- Fixed to a robot's turret, this part strikes a tipping dog on the base and so stops the turret just past half a turn, from either side.
- Datums: the vertical turning axis and the floor.
- Seat on the turret: an upright face 338 mm from the axis, from 375 to 449 mm up, at the bottom of a slot 110.6 mm wide and 7 mm deep.
- The dog stands 323 to 363 mm from the axis. It leans 13° away from the blow, and its top is at 358 mm.
- At 328 mm up, the dog's struck face lies 37 mm past the 180° line. The turret must stop between 180° and 183°.
- Load: 35 kN sideways at the drive's peak, and 60 kN in a crash, from either side.
- Indoors, dusty. 200 a year.

A blow from either side calls for a symmetrical T: a head held in the slot, and a leg that hangs in the dog's path. It is cut from 25 mm S355 plate, since the whole shape is one flat outline.

The head is 110 mm wide, so the slot's sides share the sideways force with four M16 screws on 76 x 38 mm. The leg goes down to 320 mm, well below the dog's top.

Its width is a compromise. At 56 mm it stops the turret 37 - 28 = 9 mm past the line, or about 1.5° at a radius of 350. Above 74 mm it would stop short of 180°. With the blow 47 mm below the head, bending is 35,000 x 47 / (25 x 56² / 6) = 126 MPa, and 216 MPa in a crash, both below S355's yield. Corners of 10 mm radius ease the step from leg to head.

The part in OpenSCAD (millimetres):

```openscad
// Striker. The sides of its slot and its four screws take the blow.
// X runs across it from its middle, and Y is the height above the floor. Z points away from the turning axis; Z = 0 is the face on the turret's seat, 338 from that axis

$fn = 96;

CLEARANCE = 17.5;  // M16
STRIKER_HEAD = [110, 375, 449];  // width, bottom, top
STRIKER_LEG = [56, 320];  // width, bottom
STRIKER_THICK = 25;
HEAD_CORNER = 3;
LEG_CORNER = 10;
SCREW_GRID = [76, 38];
eps = 0.01;

module head() {
    translate([-STRIKER_HEAD[0] / 2 + HEAD_CORNER, STRIKER_HEAD[1] + HEAD_CORNER])
        offset(r = HEAD_CORNER)
            square([STRIKER_HEAD[0] - 2 * HEAD_CORNER,
                    STRIKER_HEAD[2] - STRIKER_HEAD[1] - 2 * HEAD_CORNER]);
}

module leg() {
    hull() {
        for (side = [-1, 1])
            translate([side * (STRIKER_LEG[0] / 2 - LEG_CORNER), STRIKER_LEG[1] + LEG_CORNER])
                circle(r = LEG_CORNER);
        translate([-STRIKER_LEG[0] / 2, STRIKER_HEAD[1] - LEG_CORNER])
            square([STRIKER_LEG[0], LEG_CORNER + 1]);
    }
}

// The inner corner between the leg and the head, on the +X side
module inner_fillet() {
    translate([STRIKER_LEG[0] / 2, STRIKER_HEAD[1] - LEG_CORNER])
        difference() {
            translate([-eps, 0])
                square([LEG_CORNER + eps, LEG_CORNER + eps]);
            translate([LEG_CORNER, 0])
                circle(r = LEG_CORNER);
        }
}

module striker_plan() {
    head();
    leg();
    inner_fillet();
    mirror([1, 0]) inner_fillet();
}

module screw_holes() {
    translate([0, (STRIKER_HEAD[1] + STRIKER_HEAD[2]) / 2, -1])
        for (sx = [-1, 1], sy = [-1, 1])
            translate([sx * SCREW_GRID[0] / 2, sy * SCREW_GRID[1] / 2, 0])
                cylinder(d = CLEARANCE, h = STRIKER_THICK + 2);
}

difference() {
    linear_extrude(STRIKER_THICK) striker_plan();
    screw_holes();
}
```
